A hollow robot arm has a 92 × 44 mm opening in its side, left by the foundry core, and this part keeps dust and dirt out of it. Round the opening is a machined face of about 138 × 78 mm with four M5 threads at 114 × 54 mm. There is nothing inside that needs a tight seal, but the cover must stand knocks and the arm's quick starts and stops; 400 a year.

Nothing presses on this cover and nothing behind it must stay dry, so a plain plate on the machined face will do, without a gasket. I laser-cut it from 3 mm S235, which shrugs off a knock from a carton or a spanner, and powder-coat it.

At 134 × 74 mm it stays 2 mm inside the machined face all round, so a small shift in the casting doesn't leave an edge hanging over. It overlaps the opening by 21 mm at the ends and 15 mm at the sides, enough land for the screws. The four holes are 5.5 mm, normal clearance for M5, and the corners are rounded to 6 mm so that they don't catch sleeves or cables. At 0.2 kg, its inertia means nothing to four M5 screws.

The part in build123d (millimetres):

```python
"""Access cover."""

import math
from collections import namedtuple
from build123d import *

STOCK = 3
CLEARANCE = {3: 3.4, 4: 4.5, 5: 5.5, 6: 6.6, 8: 9, 10: 11, 12: 13.5, 14: 15.5, 16: 17.5}
UP = (0, 0, 1)
Seat = namedtuple("Seat", "at out d depth cored lead", defaults=(0, 1))           # a bore, its diameter before this cut, and its lead-in
Groove = namedtuple("Groove", "at out d width")
Holes = namedtuple("Holes", "spots out d depth thread length pitch", defaults=(0, 0, 0))


def face_at(at, out):
    """The plane of a face. Its X is the piece's, or the piece's Y where the face looks along X."""
    across = Vector(0, 1, 0) if abs(out[0]) > 0.5 else Vector(1, 0, 0)
    out = Vector(out).normalized()
    return Plane(at, (across - out * across.dot(out)).normalized(), out)


def outline(points, plane=Plane.XY):
    """A face with corners (x, y), or (x, y, radius) where they are round."""
    ends = []
    for before, here, after in zip([points[-1], *points[:-1]], points, [*points[1:], points[0]]):
        corner = Vector(here[:2])
        if len(here) < 3 or not here[2]:
            ends.append([corner])
            continue
        a, b = (Vector(before[:2]) - corner).normalized(), (Vector(after[:2]) - corner).normalized()
        half = math.acos(a.dot(b)) / 2
        run = here[2] / math.tan(half)
        ends.append([corner + a * run, corner + (a + b).normalized() * (here[2] / math.sin(half) - here[2]), corner + b * run])
    edges = []
    for here, after in zip(ends, [*ends[1:], ends[0]]):
        if len(here) == 3:
            edges.append(Edge.make_three_point_arc(*here))
        if (after[0] - here[-1]).length > 1e-6:
            edges.append(Edge.make_line(here[-1], after[0]))
    face = Face(Wire(edges))
    return plane * (face if face.normal_at().Z > 0 else -face)


def oblong(x0, y0, x1, y1, radius=0, plane=Plane.XY):
    return outline([(x0, y0, radius), (x1, y0, radius), (x1, y1, radius), (x0, y1, radius)], plane)


def spun(profile, place=Location()):
    """A solid of revolution about Z, from corners (radius, z) or (radius, z, fillet)."""
    return place * Solid.revolve(outline(profile, Plane.XZ), 360, Axis.Z)


def cutters(feature):
    """What a machined feature takes away."""
    if isinstance(feature, Holes):
        r, major = feature.d / 2, feature.thread / 2
        mouth = [(major, STOCK), (major, -feature.length), (r, -feature.length)] if major else [(r, STOCK)]
        profile = [(0, STOCK), *mouth, (r, -feature.depth), (0, -feature.depth - 0.6 * r)]
        return [spun(profile, face_at(spot, feature.out).location) for spot in feature.spots]
    plane = face_at(feature.at, feature.out)
    if isinstance(feature, Groove):
        return [Solid.make_cylinder(feature.d / 2, feature.width, plane.offset(-feature.width / 2))]
    if isinstance(feature, Seat):
        r, lead = feature.d / 2, feature.lead
        mouth = [(r + lead, STOCK + 0.5), (r + lead, 0), (r, -lead)] if lead else [(r, STOCK + 0.5)]
        return [spun([(0, mouth[0][1]), *mouth, (r, -feature.depth), (0, -feature.depth)], plane.location)]
    if isinstance(feature.size, tuple):
        length, width = feature.size
        return [Solid.extrude(oblong(-length / 2, -width / 2, length / 2, width / 2, 10, plane), plane.z_dir * 3 * STOCK)]
    return [spun([(feature.inner / 2, 0), (feature.size / 2, 0), (feature.size / 2, 3 * STOCK), (feature.inner / 2, 3 * STOCK)], plane.location)]


def machine(*features):
    """Cuts faces, seats and holes from the piece that is being built."""
    for feature in features:
        add(cutters(feature), mode=Mode.SUBTRACT)


QUARTERS = [(1, 1), (-1, 1), (-1, -1), (1, -1)]
ACCESS = (134, 74)
ACCESS_SCREWS = (114, 54)
Sheet = namedtuple("Sheet", "corners thick holes windows taps", defaults=((), (), ()))


def frame_of(size, radius, at=(0, 0)):
    return [(at[0] + i * size[0] / 2, at[1] + j * size[1] / 2, radius) for i, j in QUARTERS]


def screw_holes(size, m):
    return [(x, y, CLEARANCE[m]) for x, y, _ in frame_of(size, 0)]


ACCESS_COVER = Sheet(frame_of(ACCESS, 6), 3, screw_holes(ACCESS_SCREWS, 5))


def blank(sheet):
    """The flat as the laser or the die cuts it."""
    with BuildSketch() as flat:
        add(outline(sheet.corners))
        for x, y, d in sheet.holes:
            with Locations((x, y)):
                Circle(d / 2, mode=Mode.SUBTRACT)
        for window in sheet.windows:
            add(outline(window), mode=Mode.SUBTRACT)
    return flat.face()


sheet = ACCESS_COVER

with BuildPart() as piece:
    extrude(blank(sheet), sheet.thick, dir=UP)
    machine(*sheet.taps)

result = piece.part
```
